The robot's right forearm ends in a piece that joins its two side cheeks, carries the turning hand and holds the wrist motor. Datum: the wrist axis and the front face, toward the hand.

- The cheeks' inner faces are 25 mm to each side. Each has two M4 clearance holes, 19.5 mm ahead of the axis and 20.5 mm behind, 8 mm back from the front face. The inner cheek is open for 15.2 mm each side of the axis.
- The hand's shaft runs in a flanged bronze bush, 16.03 mm outside and 16 mm long.
- The gearmotor's nose, 15.96 mm across and 16 mm long, enters from behind, 25 mm inward of the axis. It must not turn under 1.05 N·m.
- Two 4 mm steel stop posts stand 7 mm proud of the front, at 13 mm radius, 107.6° each side of the outward direction. They take 115 N.
- A potentiometer's M3 lug sits on the rear face, 16 mm behind the axis.

The gears' teeth press on each other with up to 106 N. Build one.

Gears mesh well only if both axes are parallel and 25 mm apart, so bush and motor share one solid block. I mill it from 6061-T6 and ream both 16 mm seats in the same set-up. 9 mm of metal stays between them.

The block is 16 mm thick, the full length of bush and motor nose, and 50 mm wide to fill the room between the cheeks. Two M4 threads in each side make it the cross-tie of the forearm.

The motor's axis lies right on the block's side face, so a round ear, 24 mm across, stands out there and leaves a 4 mm wall round the nose. An M4 set screw through that wall keeps the motor from turning. The ear's 3.2 mm root fillets end 14.9 mm from the motor's axis, just inside the cheek's 15.2 mm opening.

The stop posts press into blind holes 10 mm deep in the front. An M3 thread in the rear face takes the potentiometer.

CAD program (build123d, mm):

```python
"""Wrist housing.

The origin lies on the elbow axis: the wrist axis stands at x = 0, y = 15, and the front face, toward the hand, at z = -145.
The rear face, toward the elbow, is at z = -129, and behind the axis means toward +y. The piece is drawn with its ear toward -x and mirrored at the end, so the finished ear points to +x, which is inward.
"""

import math
from functools import cache
from build123d import *

SKIN = 0.8
CORE = {3: 2.5, 4: 3.3, 5: 4.2, 6: 5.0}
M3_DEPTH, M4_DEPTH = 7, 8  # blind threads
SEAT = 0.02
FOREARM_Y, FOREARM_LENGTH = 15, 145  # the forearm's centre line lies behind the elbow axis
WRIST_RANGE = 90
CUFF_BACK = 44
POT_LUG = 16
OVERRUN = 2
MODULE = 1
CHEEK_X = 25
BLOCK_Y, BLOCK_Z = (-11, CUFF_BACK - SKIN), (-FOREARM_LENGTH, 16 - FOREARM_LENGTH)
BLOCK_R = 2
BLOCK_SCREW_Y = (-4.5, 35.5)
WRIST_TEETH = (20, 30)
WRIST_BUSH = 16
WRIST_NOSE = 16
WRIST_EAR = WRIST_NOSE / 2 + 4
EAR_BLEND = 3.2
WRIST_STOP_R = 13
WRIST_PIN, WRIST_POST, WRIST_PIN_DEPTH = (3, 16), (4, 16), 9


def polar(r, degrees, about=(0, 0)):
    return about[0] + r * math.cos(math.radians(degrees)), about[1] + r * math.sin(math.radians(degrees))


def at_z(z, spots):
    return [(*p, z) for p in spots]


def rounded_wire(points, radii):
    """A closed wire through points, each corner rounded by its radius."""
    corners = []
    for before, p, after, r in zip([points[-1], *points], points, [*points[1:], points[0]], radii):
        a, b = (before - p).normalized(), (after - p).normalized()
        half = math.radians(a.get_angle(b)) / 2
        back = r / math.tan(half)
        corners.append((p + a * back, p + (a + b).normalized() * (r / math.sin(half) - r), p + b * back) if r else (p,))
    edges = []
    for corner, following in zip(corners, [*corners[1:], corners[0]]):
        if len(corner) == 3:
            edges.append(Edge.make_three_point_arc(*corner))
        if (following[0] - corner[-1]).length > 1e-6:
            edges.append(Edge.make_line(corner[-1], following[0]))
    return Wire(edges)


def outline(*corners):
    """A face through corners (x, y) or (x, y, radius)."""
    face = Face(rounded_wire([Vector(*c[:2]) for c in corners], [c[2] if len(c) > 2 else 0 for c in corners]))
    return face if face.normal_at().Z > 0 else -face


def pierce(d, spots, way, depth=None):
    """Holes along way in the part at hand: through all, or from each spot to that depth."""
    way = Vector(way).normalized()
    start = Vector() if depth else way * -1500
    add([Solid.make_cylinder(d / 2, depth or 3000, Plane(Vector(p) + start, z_dir=way)) for p in spots], mode=Mode.SUBTRACT)


def blind_holes(spots, way, *steps):
    """Holes in the part at hand that step down through (radius, depth) and end in a drill's point."""
    r, deep = steps[-1]
    hole = Solid.revolve(Plane.XZ * outline((0, 0), (steps[0][0], 0), *steps, (0, deep + 0.6 * r)), 360, Axis.Z)
    add([Plane(p, z_dir=way).location * hole for p in spots], mode=Mode.SUBTRACT)


def tapped(m, spots, way, depth):
    """Blind threads, with the tap drill's run-out beyond them."""
    blind_holes(spots, way, (m / 2, depth), (CORE[m] / 2, depth), (CORE[m] / 2, depth + 3 * (m - CORE[m])))


def block(x, y, z, radius=0.0, mode=Mode.ADD):
    """A box between the limits x, y and z in the part at hand; radius rounds its upright edges."""
    face = outline(*[(a, b, radius) for a, b in ((x[0], y[0]), (x[1], y[0]), (x[1], y[1]), (x[0], y[1]))])
    extrude(Pos(Z=z[0]) * face, z[1] - z[0], dir=(0, 0, 1), mode=mode)


def rod(d, start, way, length):
    """A cylinder from start along way, into the part at hand."""
    add(Solid.make_cylinder(d / 2, length, Plane(start, z_dir=way)))


def mirrored(piece):
    with BuildPart() as other:
        add(mirror(piece, Plane.YZ, mode=Mode.PRIVATE))
    return other.part


def gear_distance(teeth):
    return MODULE * sum(teeth) / 2


WRIST_MOTOR = (-gear_distance(WRIST_TEETH), FOREARM_Y)
WRIST_STOP_AT = WRIST_RANGE + OVERRUN + math.degrees(math.asin((WRIST_PIN[0] + WRIST_POST[0]) / 2 / WRIST_STOP_R))
WRIST_POSTS = [polar(WRIST_STOP_R, s * WRIST_STOP_AT, (0, FOREARM_Y)) for s in (1, -1)]


def wrist_block():
    """The block between the cheeks, into the part at hand."""
    block((-CHEEK_X, CHEEK_X), BLOCK_Y, BLOCK_Z, BLOCK_R)
    for s in (1, -1):
        tapped(4, [(s * CHEEK_X, y, sum(BLOCK_Z) / 2) for y in BLOCK_SCREW_Y], (-s, 0, 0), M4_DEPTH)


@cache
def make_wrist_housing():
    """The right wrist's block, with the bush's seat and an ear for the motor."""
    with BuildPart() as piece:
        wrist_block()
        rod(2 * WRIST_EAR, (*WRIST_MOTOR, BLOCK_Z[0]), (0, 0, 1), BLOCK_Z[1] - BLOCK_Z[0])
        fillet([e for e in piece.edges().filter_by(Axis.Z) if abs((e.center() - Vector(*WRIST_MOTOR, sum(BLOCK_Z) / 2)).length - WRIST_EAR) < 0.01 and e.center().X < 0.01 - CHEEK_X], EAR_BLEND)
        pierce(WRIST_BUSH, [(0, FOREARM_Y)], (0, 0, 1))
        pierce(WRIST_NOSE, [WRIST_MOTOR], (0, 0, 1))
        pierce(4, [(*WRIST_MOTOR, sum(BLOCK_Z) / 2)], (-1, 0, 0), 2 * WRIST_EAR)
        tapped(3, [(*polar(POT_LUG, 90, (0, FOREARM_Y)), BLOCK_Z[1])], (0, 0, -1), M3_DEPTH)
        blind_holes(at_z(BLOCK_Z[0], WRIST_POSTS), (0, 0, 1), ((WRIST_POST[0] - SEAT) / 2, WRIST_PIN_DEPTH + 1))
    return mirrored(piece.part)


result = make_wrist_housing()
```
